The rear half of a robot's forearm: it turns with the roll drive and carries the wrist's fork. x runs along the roll axis from the elbow axis, y across, z up.

- Roll drive's output: Ø97, face at x 198, twelve M5 on 72, one 4 mm dowel at radius 36, 15° from y; screws go in from the fork's end
- A hard steel ring, 57 × 87 × 4, lies under their heads; 10.5 kN each
- The elbow's fixed collar, 162 across, ends at x 191; the drive's fixed case, Ø115 round the output, ends at x 194
- A plastic cable sleeve passes the centre: seat Ø56, with a collar Ø62 × 3 on the drive's side
- Fork: face at x 560, 160 × 135; four M8 at y ±70, z ±57, screwed from behind; 6 mm dowels at (72, 40) and (−72, −40)
- Inside, a cable coil 100 across
- 6 mm zero groove at z −82
- Loads at the drive: 555 N m bending, 216 N m twist
- Light, as the elbow lifts it; 300 a year

A light tube that is round at one end and nearly square at the other is a casting's shape. I choose A356, heat-treated, sand-cast on one core with 6 mm walls. The core leaves by the open fork end, through which the drive's screws are also reached.

The body starts at x 195, 4 mm clear of the fixed collar and 1 mm clear of the drive's case. The output enters 3 mm deep and is centred there. The floor behind it is 10 mm thick. An M5 head alone would press it with 10,500 / 33 = 320 MPa, which is why it is faced to 88 mm for the hard ring.

At the fork the flange is 18 mm thick. Open scallops at the corners let an ordinary key reach the M8 screws from behind. Inside, large corner radii keep the wall whole behind them.

One fork dowel has a reamed hole, the other a slot in line with it, so small errors of spacing do not jam the joint.

The part in build123d (millimetres):

```python
"""Neck."""

import math
from functools import cache
from types import SimpleNamespace as Sizes
from build123d import *

STOCK = 3  # on cast faces that are machined
DRAFT = 1.5
LEAD_IN = 0.8  # chamfer of seats and pilots
DRILL_POINT = 140
ZERO_WIDTH = 6  # an axis stands at zero when a gauge of this size fits the groove or hole in both of its links
CLEAR = {3: 3.4, 4: 4.5, 5: 5.5, 6: 6.6, 8: 9, 10: 11, 12: 13.5, 16: 18}
UP = (0, 0, 1)
NEAR = (0, -1, 0)
FAR = (0, 1, 0)
FRONT = (1, 0, 0)
BACK = (-1, 0, 0)
UNDER = (Align.CENTER, Align.CENTER, Align.MAX)
FLIP = Rot(180, 0, 0)


def spot(x, y, z, out):
    """A place on a face; its z points out of the metal."""
    return Location(Plane((x, y, z), x_dir=(0, 1, 0) if out[0] else (1, 0, 0), z_dir=out))


def polar(r, angle):
    return r * math.cos(math.radians(angle)), r * math.sin(math.radians(angle))


def ring(face, pcd, count, start=0):
    """Places evenly round a bolt circle."""
    return [face * Pos(*polar(pcd / 2, start + 360 * k / count)) for k in range(count)]


def corners(face, along, across):
    return [face * Pos(i * along / 2, j * across / 2) for i, j in ((1, 1), (-1, 1), (-1, -1), (1, -1))]


def zero_mark(floor, turn, length, depth):
    """A groove that starts at that place on its floor and runs towards turn."""
    return Sizes(floor=floor * Rot(0, 0, turn), length=length, depth=depth)


OUTPUT_DOWEL = (4, 12)
JOINT_DOWEL = (6, 16)
DOWEL_FLOAT = 1  # each way along a slot that points at the joint's pilot or other dowel, so that its dowel sets only the angle
J4_UNIT = Sizes(flange=147, thick=11, pcd=132, count=12, body=115, back=32.5, top=21, face=25, output=97, out_pcd=72, bore=36, shaft=44,
                hub=54, hub_z=-39.5, hub_pcd=45, dowel=15, ratio=50)


def output_dowel(unit, face):
    """Between two screws of a strain wave unit's output; its x points away from the axis."""
    return face * Rot(0, 0, unit.dowel) * Pos(unit.out_pcd / 2, 0)


J4_SEAT_X = 173
ZERO_MARK = 22
ZERO_MARK_R = 87
TOP_MARK = 12
J4_GAUGE_R = 82
NECK_ROOT, NECK_END, NECK_WALL = 195, 560, 6
ROOT_R, ROOT_END = 76, 214
NECK_ROWS = [(205, 74, 74, 72, 66), (240, 71.5, 71.5, 69.5, 63.5), (275, 69, 69, 67, 61), (315, 67.5, 68, 65, 59), (355, 66, 68.5, 57, 51), (400, 65, 70, 42, 39),
             (450, 65, 73, 27, 38), (500, 66.5, 77, 14, 47), (535, 68, 79.5, 7, 54), (NECK_END + STOCK, 68.5, 80.5, 5, 56)]
NECK_FLOOR, NECK_SEAT, NECK_BORE = 208, 88, 56
NECK_FLANGE = 18
J4_OUTPUT_X = J4_SEAT_X + J4_UNIT.face
J4_OUTPUT_HOLES = ring(spot(NECK_FLOOR, 0, 0, FRONT), J4_UNIT.out_pcd, J4_UNIT.count)
J4_DOWEL = output_dowel(J4_UNIT, spot(J4_OUTPUT_X, 0, 0, FRONT)) * FLIP
NECK_ZERO = zero_mark(spot(209, 0, -J4_GAUGE_R, BACK), 90, 8, 10)
JOINT_SPAN = (140, 114)
SCALLOP_R = 10
NECK_HOLES = corners(spot(NECK_END - NECK_FLANGE, 0, 0, BACK), *JOINT_SPAN)
NECK_SCREW_SEAT, NECK_SCREW_STOCK, SEAT_SHIFT = 25, 2, 2.8  # their spot faces lie off centre, clear of the neck's wall
NECK_SCREW_SEATS = corners(spot(NECK_END - NECK_FLANGE, 0, 0, BACK), *[span + 2 * SEAT_SHIFT for span in JOINT_SPAN])
JOINT_DOWELS = [(72, 40), (-72, -40)]  # y, z; 6 H7
NECK_DOWELS = [spot(NECK_END, y, z, FRONT) * Rot(0, 0, math.degrees(math.atan2(z, y))) for y, z in JOINT_DOWELS]  # a reamed hole, and a slot in line with it
SLEEVE_COLLAR = 62
SLEEVE_COLLAR_THICK = 3


class Bore(BasePartObject):
    """A flat-bottomed hole or seat, down from each place, with a lead-in."""

    def __init__(self, d, depth, lead=0.0, above=0.0, mode=Mode.ADD):
        mouth = [(d / 2, -lead), (d / 2 + lead, 0)] if lead else []
        super().__init__(turned([(0, -depth), (d / 2, -depth), *mouth, *([(d / 2 + lead, above)] if above or not lead else []), (0, above)]), mode=mode)


class Drilled(BasePartObject):
    """A blind hole that ends in the drill's point; reamed: its size and depth after reaming."""

    def __init__(self, d, depth, reamed=None, mode=Mode.ADD):
        point = d / 2 / math.tan(math.radians(DRILL_POINT / 2))
        mouth = [(d / 2, -reamed[1]), (reamed[0] / 2, -reamed[1]), (reamed[0] / 2, 0)] if reamed else [(d / 2, 0)]
        super().__init__(turned([(0, -depth - point), (d / 2, -depth), *mouth, (0, 0)]), mode=mode)


def slot_depth(dowel):
    return dowel[1] / 2 + 1


def slot_floor(dowel):
    with BuildSketch() as floor:
        SlotCenterToCenter(2 * DOWEL_FLOAT, dowel[0])
    return Pos(0, 0, -slot_depth(dowel)) * floor.face()


class DowelSlot(BasePartObject):
    """A blind slot for half of a dowel, along x."""

    def __init__(self, dowel, mode=Mode.ADD):
        super().__init__(Solid.extrude(slot_floor(dowel), (0, 0, slot_depth(dowel))), mode=mode)


def zero_groove(mark):
    with BuildSketch() as floor:
        with Locations((mark.length / 2, 0)):
            SlotCenterToCenter(mark.length, ZERO_WIDTH)
    return mark.floor * Solid.extrude(floor.sketch.face(), (0, 0, mark.depth + 1))


def half_section(points, rounds=()):
    """A face in the XZ plane from (radius, z) points; rounds: (index of a point, radius)."""
    face = Face(Wire.make_polygon([(r, 0, z) for r, z in points]))
    for k, radius in rounds:
        face = face.fillet_2d(radius, [face.vertices().sort_by_distance((points[k][0], 0, points[k][1]))[0]])
    return face


def turned(points, rounds=()):
    return Solid.revolve(half_section(points, rounds), 360, Axis.Z)


def outline(points, corner=0.0):
    anticlockwise = sum(a[0] * b[1] - a[1] * b[0] for a, b in zip(points, [*points[1:], points[0]])) > 0
    face = Face(Wire.make_polygon([(*p, 0) for p in (points if anticlockwise else points[::-1])]))
    return face.fillet_2d(corner, face.vertices()) if corner else face


def drafted_box(a, b, back, front=None, draft=DRAFT):
    """A rounded section 2 a by 2 b whose sides lean in from the parting, y = 0."""
    edges, ends, tilt = [], [], math.radians(90 - draft)
    for sx, sy in ((1, 1), (-1, 1), (-1, -1), (1, -1)):
        corner, radius = Vector(sx * (a - b / math.tan(tilt)), sy * b), (front or back) if sx > 0 else back
        ways = [(Vector(sx * a, 0) - corner).normalized(), Vector(-sx, 0)][::sx * sy]
        reach, handle = radius * math.tan(tilt / 2), radius * 4 / 3 * math.tan(tilt / 4)
        ends.append([corner + way * reach for way in ways])
        edges.append(Edge.make_bezier(ends[-1][0], corner + ways[0] * (reach - handle), corner + ways[1] * (reach - handle), ends[-1][1]))
    for k, ridge in enumerate(([], [(-a, 0)], [], [(a, 0)])):
        run = [ends[k][1], *(ridge if draft else []), ends[(k + 1) % 4][0]]
        edges += [Edge.make_line(p, q) for p, q in zip(run, run[1:])]
    return Face(Wire(edges))


def tapered(face, height, draft=DRAFT):
    """A prism up from the XY plane, with draft."""
    return Solid.extrude_taper(face, (0, 0, height), draft)


def lug(points, corner, near, far):
    """A boss drawn in x and z that runs from the parting, y = 0, to both sides with draft."""
    return (spot(0, 0, 0, NEAR) * tapered(outline(points, corner), -near)).fuse(spot(0, 0, 0, FAR) * tapered(outline([(x, -z) for x, z in points], corner), far))


def neck_section(x, high, wide, corner):
    return Plane((x, 0, 0), x_dir=UP, z_dir=BACK) * drafted_box(high, wide, corner)


@cache
def neck_outside():
    with BuildPart() as neck:
        loft([neck_section(x, high, wide, corner) for x, high, wide, corner, _ in NECK_ROWS])
        start = NECK_ROOT - STOCK
        add(Rot(0, 90, 0) * turned([(0, start), (ROOT_R, start), (ROOT_R, ROOT_END), (ROOT_R - 6, ROOT_END + 8), (0, ROOT_END + 8)], [(2, 4)]))
        for z, x, half in ((-ZERO_MARK_R + 2, 224, ZERO_MARK / 2), (ROOT_R + 4, 211, TOP_MARK / 2)):  # the blocks at the J4 ring
            inner = math.copysign(ROOT_R - 8, z)
            add(lug([(199, z), (x, z), (x, inner), (199, inner)], 2, -half, half))
        for hole in NECK_HOLES:  # scallops for the corner screws
            y, z = hole.position.Y, hole.position.Z
            sy, sz = math.copysign(1, y), math.copysign(1, z)
            with BuildSketch(Plane.YZ.offset(hole.position.X - NECK_SCREW_STOCK)) as notch:
                Polygon((y - sy * SCALLOP_R, z - sz * SCALLOP_R), (y + sy * 30, z - sz * (SCALLOP_R + 1)), (y + sy * 30, z + sz * 30), (y - sy * SCALLOP_R, z + sz * 30), align=None)
                fillet(notch.vertices().sort_by_distance((0, 0, 0))[0], SCALLOP_R)
            extrude(amount=160, dir=BACK, mode=Mode.SUBTRACT)
    return neck.part


@cache
def neck_room():
    with BuildPart() as room:
        rows = [(NECK_FLOOR + 2, *NECK_ROWS[0][1:]), *NECK_ROWS[1:], (NECK_END + 45, *NECK_ROWS[-1][1:])]
        loft([neck_section(x, high - NECK_WALL, wide - NECK_WALL, corner) for x, high, wide, _, corner in rows])
        with Locations(spot(NECK_FLOOR + 4, 0, 0, FRONT)):
            Cylinder(NECK_BORE / 2 - STOCK, 60, align=UNDER)
    return room.part


with BuildPart() as neck:
    add(neck_outside())
    add(neck_room(), mode=Mode.SUBTRACT)
    split(bisect_by=Plane.YZ.offset(NECK_ROOT))
    split(bisect_by=Plane.YZ.offset(NECK_END), keep=Keep.BOTTOM)
    with BuildPart(mode=Mode.SUBTRACT):  # seats and holes
        with Locations(spot(NECK_ROOT, 0, 0, BACK)):
            Bore(J4_UNIT.output, J4_OUTPUT_X - NECK_ROOT, LEAD_IN)
        with Locations(spot(J4_OUTPUT_X, 0, 0, BACK)):
            Bore(NECK_BORE, 16)
            Bore(SLEEVE_COLLAR, SLEEVE_COLLAR_THICK)
        with Locations(spot(NECK_FLOOR, 0, 0, FRONT)):
            Bore(NECK_SEAT, 0, above=4)
        with Locations(J4_OUTPUT_HOLES):
            Bore(CLEAR[5], 12)
        with Locations(NECK_HOLES):
            Bore(CLEAR[8], NECK_FLANGE)
        with Locations(NECK_SCREW_SEATS):
            Bore(NECK_SCREW_SEAT, 0, above=NECK_SCREW_STOCK + 1)
        with Locations(J4_DOWEL):
            DowelSlot(OUTPUT_DOWEL)
        add(zero_groove(NECK_ZERO))
        with Locations(NECK_DOWELS[0]):
            Drilled(5.8, 12, (6, 10))
        with Locations(NECK_DOWELS[1]):
            DowelSlot(JOINT_DOWEL)

result = neck.part
```
